A 1.25 kg battery pack, 60 mm wide and 160 mm long, lies on an aluminium sheet tray under a camera drone. It slides in from the rear until its front end meets a padded lip, and two straps then pull it down. We want a layer between pack and tray that protects the pack's soft skin and stops it creeping under vibration.

Measure back from the pack's front end. The tray's flat begins at 0 and its bare rear edge is at 148 mm. It has a weight-saving window 44 mm wide, from 49 to 113 mm, with 8 mm corners. The strap slots start 30 mm from the middle line and must stay open. Forty a year.

Creep is stopped by friction under the straps, so the layer is rubber: EPDM sheet, 1.5 mm thick, laser cut and taped to the tray.

It is as wide as the pack, 60 mm, which supports the pack to its edges and ends just where the strap slots begin. It starts where the tray's flat begins, so it lies level and doesn't climb the bend at the lip.

It runs 150 mm back, 2 mm past the tray's rear edge. The pack comes in over that edge every time it is changed, and the overhang keeps the bare aluminium off its skin.

The window repeats the tray's, 44 x 64 mm. Rubber there would have nothing under it and would only add weight. The 8 mm strips left along each side carry the pack past the window.

The model, in FreeCAD:

```python
"""Battery mat. Keeps the battery off the tray, and grips it.
y runs to the rear, and the pack's front end is at y = -24."""

import FreeCAD as App
import Part
from FreeCAD import Vector

BATTERY = (60, 160, 58)
BATTERY_Y = -24
BATTERY_WINDOW = (44, 64, 8)
BATTERY_PAD = (BATTERY[0], 21, 1.5)  # the rubber on the lip; the mat is as thick
BATTERY_POSTS = [(x, y) for x in (-36, 36) for y in (-4, 118)]
STRAPS = (14, 100)
BATTERY_TRAY_BACK = BATTERY_POSTS[-1][1] + 6


def rounded_plate(width, length, radius, y):
    """A plate as thick as the mat, centred on x, with its front end at y."""
    plate = Part.makeBox(width, length, BATTERY_PAD[2], Vector(-width / 2, y, 0))
    corners = [e for e in plate.Edges if e.BoundBox.ZLength > BATTERY_PAD[2] / 2]
    return plate.makeFillet(radius, corners)


mat = rounded_plate(BATTERY[0], BATTERY_TRAY_BACK + 2 - BATTERY_Y, 1.5, BATTERY_Y)
width, length, radius = BATTERY_WINDOW
window = rounded_plate(width, length, radius, sum(STRAPS) / 2 - length / 2)

result = mat.cut(window)
Part.show(result)
```
